The shoulder and elbow of a toy robot arm each swing on two journals, one a side. This part is the left journal of both joints, and 40,000 are needed a year.

All distances are from the joint's middle plane.
- The swinging tongue's face is at 14.6 mm. It has a square socket, 8.0 mm at the mouth, with corners of 1 mm radius, 9 mm deep, with 0.55° taper a side.
- The fixed cheek has a bore of 11.6 mm at the tongue, widening by 0.55° a side to its mouth at 26 mm.
- An M4 bolt runs through the whole joint from the right and pulls this part against the tongue. Its lock nut, 7 mm across flats and 5 mm high, seats at 17 mm and can't be reached with a spanner.
- The opposite journal takes the drive torque. This one carries side load and turns with the tongue.
- Swing is at most 135°, slow and greased.

One piece can be journal, plug and nut holder. The journal is 11.4 mm across at the tongue and widens outwards by 0.55° a side, like its bore. It therefore keeps 0.2 mm of play along the whole bore and still leaves the mould.

A square plug 8.6 mm long makes it turn with the tongue. It is 7.94 mm wide, 0.06 mm under the socket, so the round shoulder seats on the tongue before the tapers can jam. A little looseness does no harm, because the other journal carries the torque.

The nut drops into a hexagonal pocket 9 mm deep from the outer end and can't turn. It lies wholly inside the journal, with about 1.5 mm of wall at its corners. The bolt's hole starts at 4.3 mm and widens towards the plug's end.

I mould it in polycarbonate, which stays stiff under the nut's steady pull and doesn't swell in damp air. Polycarbonate shells make a mediocre bearing partner, but the joint only swings slowly, in grease. That grease must be one its maker clears for polycarbonate, such as a PFPE grease: many mineral and ester greases crack polycarbonate that stays under load, and the nut loads this part for good.

The part in CadQuery (millimetres):

```python
"""Pivot bush. z = 0 is its outer end, 26 mm from the joint's middle plane, and the plug points down towards that plane."""

import math
import cadquery as cq

DRAFT = 0.55
TONGUE_Z = 14.6
JOURNAL_D = 11.4
BUSH_END = 26
PLUG = 8
PLUG_L = 8.6
PLUG_GRIP = 0.06  # by which the square plug is smaller than its socket
BOLT_D = 4
NUT_AF = 7
NUT_SEAT = 17
DOWN = cq.Plane(origin=(0, 0, 0), xDir=(1, 0, 0), normal=(0, 0, -1))


def lean(depth, draft=DRAFT):
    return abs(depth) * math.tan(math.radians(draft))


length = BUSH_END - TONGUE_Z
nut_depth = BUSH_END - NUT_SEAT
bolt_depth = length + PLUG_L - nut_depth
square = PLUG - PLUG_GRIP

# It narrows from z = 0 down to the tongue's face, and ends in the square.
journal = cq.Workplane(DOWN).circle(JOURNAL_D / 2 + lean(length)).extrude(length, taper=DRAFT)
plug = (
    cq.Workplane(DOWN)
    .workplane(offset=length)
    .placeSketch(cq.Sketch().rect(square, square).vertices().fillet(1))
    .extrude(PLUG_L, taper=DRAFT)
)
bush = journal.union(plug).faces("<Z").edges().chamfer(0.4)

pocket = (
    cq.Workplane(DOWN)
    .polygon(6, (NUT_AF + 2 * 0.18) / math.cos(math.radians(30)))
    .extrude(nut_depth, taper=DRAFT)
)
bolt_hole = (
    cq.Workplane("XY", origin=(0, 0, -length - PLUG_L))
    .circle((BOLT_D + 0.3) / 2 + lean(bolt_depth))
    .extrude(bolt_depth, taper=DRAFT)
)

result = bush.cut(pocket).cut(bolt_hole)
```
